Each of three mower blades swings freely on a screw under a spinning disc, and folds back when it hits a stone. The owner changes blades with a hand key.
- Blade: 0.61 mm thick, with a 5.8 mm hole.
- Disc: a brass M4 insert, 6 mm long and 5 mm across, flush with the face that the blade turns under. The hole behind it is open right through, 7.4 mm in all.
- Pull from the blade: 17 N sideways at 3,100 rpm, more in a strike.
- The blade must stay free with the screw fully tight.
- No more than 4 mm may hang below the blade.
- Grass sap, water, grit.
- 60,000 a year.

To be tight in the disc yet loose on the blade, the screw needs a shoulder. It is 5.5 mm across and 1 mm long, and seats on the brass insert. The blade keeps 0.3 mm of play in its hole and about 0.4 mm in height, so it swings even with some grit in it.

An 8.5 mm head covers the blade's hole by 1.35 mm all round, and at 2.8 mm high it hangs little below. A 2.5 mm hexagon socket takes a common key.

Under the shoulder a groove, 3.1 mm across and 1.4 mm long, clears the end of the thread; otherwise the shoulder could stop short of the insert. It is the thinnest section, and 17 N over its 7.5 mm² is about 2 MPa in shear. Should the shoulder not be tight, the same pull acts 2.1 mm from the groove's far end and bends it by about 12 MPa, which still leaves plenty for strikes. At 60,000 a year, cold heading with rolled threads suits it, in 304 stainless against sap and water. The groove is narrower than the thread's 3.5 mm blank, so heading can't form it; it is turned before the thread is rolled.

A lost screw throws its blade, so the thread has a polyamide locking patch to DIN 267-28 against shaking loose, which the program doesn't draw. The patch must cover the 4 mm next to the groove, all of which lies in the insert. The patch wears with use, so new blades come with new screws.

CAD program (build123d, mm):

```python
"""Blade screw. A shoulder screw, M4, drawn head up; in the mower its head points down. z = 0 is the face under its head."""

import math
from build123d import *

SHOULDER_D = 5.5
SHOULDER_L = 1


def polar(radius, angle, about=(0, 0)):
    return (about[0] + radius * math.cos(math.radians(angle)), about[1] + radius * math.sin(math.radians(angle)))


def ring_of(radius, count, start=0, about=(0, 0)):
    return [polar(radius, start + 360 * k / count, about) for k in range(count)]


def outline(points, radius=0.0, grow=0.0):
    """A polygon with round corners, grown all round. A third number of a point is that corner's own radius."""
    corners = [Vector(p[0], p[1]) for p in points]
    turn = math.copysign(1, sum(a.cross(b).Z for a, b in zip(corners, corners[1:] + corners[:1])))
    ends = []
    for k, corner in enumerate(corners):
        come, go = (corner - corners[k - 1]).normalized(), (corners[(k + 1) % len(corners)] - corner).normalized()
        out = Vector(come.Y + go.Y, -come.X - go.X) * (turn / (1 + come.dot(go)))
        corner, r = corner + out * grow, points[k][2] if len(points[k]) > 2 else radius
        if not r:
            ends.append([corner])
            continue
        r = max(r + grow * turn * math.copysign(1, come.cross(go).Z), 0.3)
        half = math.acos(come.dot(go)) / 2
        ends.append([corner - come * r * math.tan(half), corner + (go - come).normalized() * r * (1 / math.cos(half) - 1), corner + go * r * math.tan(half)])
    edges = []
    for here, there in zip(ends, ends[1:] + ends[:1]):
        if len(here) == 3:
            edges.append(Edge.make_three_point_arc(*here))
        edges.append(Edge.make_line(here[-1], there[0]))
    return Wire(edges)


def prism(points, start, end, plane=Plane.XY, radius=0.0, grow=0.0):
    return Solid.extrude(plane.offset(start) * Face(outline(points, radius, grow)), plane.z_dir * (end - start))


def section(points, radius=0.0):
    """Half a section (r, z), to revolve about z."""
    return Plane.XZ * Face(outline(points, radius))


def hexagon(across_flats, start=0):
    return ring_of(across_flats / math.sqrt(3), 6, start)


BLADE_SCREW_HEAD, BLADE_SCREW_L, BLADE_SCREW_KEY, BLADE_SCREW_SOCKET = (8.5, 2.8), 7, 2.5, 1.8
RELIEF_D, THREAD_START = 3.1, -SHOULDER_L - 1.4  # a groove under the shoulder lets it seat on the insert
# Not drawn: the polyamide locking patch to DIN 267-28, on the 4 mm of thread next to the groove

(head, high), neck, end = BLADE_SCREW_HEAD, RELIEF_D / 2, -SHOULDER_L - BLADE_SCREW_L
with BuildPart() as screw:
    revolve(section([(0, high), (head / 2, high, 0.8), (head / 2, 0), (SHOULDER_D / 2, 0), (SHOULDER_D / 2, -SHOULDER_L),
                     (neck, -SHOULDER_L), (neck, THREAD_START), (2, THREAD_START), (2, end), (0, end)]), Axis.Z)
    add(prism(hexagon(BLADE_SCREW_KEY), high - BLADE_SCREW_SOCKET, high + 1), mode=Mode.SUBTRACT)

result = screw.part
```
